This wheel turns the input of the hollow gearbox that rotates a robot's tool. Axial positions are from the gearbox's input face.
- Pinion: 26 teeth, module 1.5, 20° pressure angle, centre distance 78 mm. Its teeth run from 0 to 22 mm. The ratio is 3:1.
- Gearbox input: 110 mm across, pilot bore 88 mm, eight M4 threads on a 96 mm circle.
- An 80 mm cable tube, which turns with the tool, passes through the middle and must not be touched.
- A housing wall stands at 28 mm.
- Torque peaks at 63 N m, at 1,000 rpm, in grease.
- We need 300 in a year.

Ratio and centre distance fix 78 teeth of module 1.5, 120 mm over the tips. A face of 20 mm stays within the pinion's teeth. The peak tooth force is 63 / 0.0585 = 1,080 N, and 1,080 / (20 × 1.5 × 0.43) gives about 84 MPa at the root. That is low, so wear decides, and I case-harden 16MnCr5.

The bore is 83 mm, which leaves 1.5 mm all round the cable tube. A 3 mm spigot centres the wheel in the 88 mm pilot and is ground after hardening, so that the teeth run true. The eight screw heads are sunk 7 mm, which keeps them inside the wheel and away from the housing wall. Their 8 mm counterbores end 4.6 mm below the tooth roots. The blank is turned and drilled, then hobbed.

The model, in build123d:

```python
"""J6 gear."""

import math
from collections import namedtuple
from functools import cache
from build123d import *

X, Y, Z = Vector(1, 0, 0), Vector(0, 1, 0), Vector(0, 0, 1)
PLAY = 0.04  # comes off a pilot's diameter
EDGE = 0.5  # lead-in chamfer of turned pieces
CLEAR = {3: 3.4, 4: 4.5, 5: 5.5, 6: 6.6, 8: 9, 10: 11, 12: 13.5, 16: 17.5, 20: 24}
COUNTERBORE = {4: 8, 5: 10, 6: 11, 8: 15, 10: 18, 12: 20, 16: 26}
Stage = namedtuple("Stage", "module pinion wheel width")
J6_STAGE = Stage(1.5, 26, 78, 20)
BACKLASH = 0.1
J6_GEAR_CIRCLE = 96
J6_GEAR_BORE = 83
J6_GEAR_PILOT = 88
Round = namedtuple("Round", "start outside inside", defaults=((),))  # a turned piece along z: where it starts, and each step's diameter and end
Hole = namedtuple("Hole", "at way d deep kind thread sunk", defaults=("plain", None, 0))  # kind: plain, flat (bottomed) or reamed; thread: size, pitch, depth; sunk: a countersink's diameter


def cos(degrees):
    return math.cos(math.radians(degrees))


def sin(degrees):
    return math.sin(math.radians(degrees))


def plane(at, up):
    """A plane at a point, with its x along the model's X where it can be."""
    return Plane(at, x_dir=Y if abs(up.X) > 0.9 else X - up * up.X, z_dir=up)


def ring(on, d, angles, z=0):
    """Points of a hole circle on a plane: a count, or a list of angles."""
    angles = [360 * (k + 0.5) / angles for k in range(angles)] if isinstance(angles, int) else angles
    return [on.from_local_coords((d / 2 * cos(a), d / 2 * sin(a), z)) for a in angles]


def drilled(points, way, d, deep, kind="plain"):
    return [Hole(p, way, d, deep, kind) for p in points]


def counterbored(points, way, m, sink, deep):
    return drilled(points, way, COUNTERBORE[m], sink, "flat") + drilled(points, way, CLEAR[m], deep)


def rod(at, way, d, long):
    return Solid.make_cylinder(d / 2, long, plane(at, way))


def outline(points):
    """A closed outline through (u, v), with a corner rounded where a radius follows; a list among the points is a smooth run."""
    runs = []
    for k, p in enumerate(points):
        if isinstance(p, (list, Edge)):
            runs.append(Edge.make_spline([Vector(*q) for q in p]) if isinstance(p, list) else p)
        elif len(p) == 3:
            here = Vector(*p[:2])
            end = lambda q, last: q @ last if isinstance(q, Edge) else Vector(*(q[-last] if isinstance(q, list) else q)[:2])
            a, b = ((q - here).normalized() for q in (end(points[k - 1], 1), end(points[(k + 1) % len(points)], 0)))
            half = math.radians(a.get_angle(b)) / 2
            back = p[2] / math.tan(half)
            runs.append(Edge.make_three_point_arc(here + a * back, here + (a + b).normalized() * (p[2] / math.sin(half) - p[2]), here + b * back))
        else:
            runs.append(Vector(*p))
    ends = [(r, r) if isinstance(r, Vector) else (r @ 0, r @ 1) for r in runs]
    edges = []
    for k, run in enumerate(runs):
        edges += [] if isinstance(run, Vector) else [run]
        if (ends[k][1] - (start := ends[(k + 1) % len(runs)][0])).length > 1e-5:
            edges.append(Edge.make_line(ends[k][1], start))
    return Face(Wire(edges))


def oblong(long, wide, corner, at=(0, 0)):
    return outline([(at[0] + sx * long / 2, at[1] + sy * wide / 2, corner) for sx, sy in ((1, 1), (-1, 1), (-1, -1), (1, -1))])


def prism(face, on, high):
    return Solid.extrude(on * face, on.z_dir * high)


def turned(points, on=Plane.XY):
    """A profile of (radius, height) turned about a plane's z."""
    return Solid.revolve(Plane(on.origin, x_dir=on.x_dir, z_dir=-on.y_dir) * outline(points), 360, Axis(on.origin, on.z_dir))


def contour(start, steps, sign, edge=EDGE):
    """The (radius, z) of a stepped outside (sign 1) or bore (sign -1), with a chamfer on each edge that stands out."""
    points, z = [], start
    for k, (d, end) in enumerate(steps):
        proud = [d > 0 and (not 0 <= n < len(steps) or sign * (d - steps[n][0]) > 3 * edge) for n in (k - 1, k + 1)]
        points += [(d / 2 - sign * edge, z), (d / 2, z + edge)] if proud[0] else [(d / 2, z)]
        points += [(d / 2, end - edge), (d / 2 - sign * edge, end)] if proud[1] else [(d / 2, end)]
        z = end
    return points


def lathed(piece):
    inside = contour(piece.start, piece.inside or [(0, piece.outside[-1][1])], -1)
    return turned(contour(piece.start, piece.outside, 1) + inside[::-1])


def seat_room(seat):
    return prism(oblong(*seat.size), plane(seat.at, seat.up), seat.high) if isinstance(seat.size, tuple) else rod(seat.at, seat.up, seat.size, seat.high)


def hole_room(hole):
    """A hole with its thread at the major diameter; it starts 0.5 outside the face."""
    steps = [(hole.thread[0] / 2, -0.5), (hole.thread[0] / 2, hole.thread[2]), (hole.d / 2, hole.thread[2])] if hole.thread else [(hole.d / 2, -0.5)]
    if hole.sunk:
        steps = [(hole.sunk / 2 + 0.5, -0.5), (hole.d / 2, (hole.sunk - hole.d) / 2)]
    point = 0 if hole.kind == "flat" else hole.d / 2 * math.tan(math.radians(31))
    return turned([(0, -0.5), *steps, (hole.d / 2, hole.deep), (0, hole.deep + point)], plane(hole.at, hole.way))


def machine(seats=(), holes=()):
    """Cuts seats and holes from the part that is being built."""
    for seat in seats:
        add(seat_room(seat), mode=Mode.SUBTRACT)
    for flat in (True, False):
        if rooms := [hole_room(h) for h in holes if (h.kind == "flat") == flat]:
            add(rooms, mode=Mode.SUBTRACT)


def gear_outline(module, teeth):
    """Involute teeth of 20 degrees, the first on +x."""
    pitch = module * teeth / 2
    base, root, tip = pitch * cos(20), pitch - 1.25 * module, pitch + module
    involute = lambda r: math.degrees(math.sqrt(max(r * r / base**2 - 1, 0)) - math.acos(min(base / r, 1)))
    half = lambda r: math.degrees((math.pi * module - BACKLASH) / (4 * pitch)) + involute(pitch) - involute(r)
    radii = [max(base, root) + (tip - max(base, root)) * k / 4 for k in range(5)]
    points = []
    for k in range(teeth):
        at = lambda r, s: (r * cos(360 * k / teeth + s * half(r)), r * sin(360 * k / teeth + s * half(r)))
        foot = [[at(root, s)] if root < base else [] for s in (-1, 1)]
        points += [*foot[0], [at(r, -1) for r in radii], [at(r, 1) for r in radii[::-1]], *foot[1]]
    return outline(points)


def tip_d(module, teeth):
    return module * (teeth + 2)


def tooth_gaps(module, teeth, z0, z1):
    """What the hob takes from a blank."""
    return rod(Z * (z0 - 1), Z, tip_d(module, teeth) + 4, z1 - z0 + 2) - prism(gear_outline(module, teeth), Plane.XY.offset(z0 - 2), z1 - z0 + 4)


def turned_piece(piece, holes=(), cuts=()):
    with BuildPart() as part:
        add(lathed(piece))
        for cut in cuts:
            add(cut, mode=Mode.SUBTRACT)
        machine(holes=holes)
    return part.part


J6_WHEEL = Round(-3, [(J6_GEAR_PILOT - PLAY, 0), (tip_d(J6_STAGE.module, J6_STAGE.wheel), J6_STAGE.width)], [(J6_GEAR_BORE, J6_STAGE.width)])
J6_WHEEL_HOLES = counterbored(ring(Plane.XY, J6_GEAR_CIRCLE, 8, J6_STAGE.width), -Z, 4, 7, J6_STAGE.width + 1)


@cache
def make_j6_gear():
    return turned_piece(J6_WHEEL, J6_WHEEL_HOLES, [tooth_gaps(J6_STAGE.module, J6_STAGE.wheel, 0, J6_STAGE.width)])


result = make_j6_gear()
```
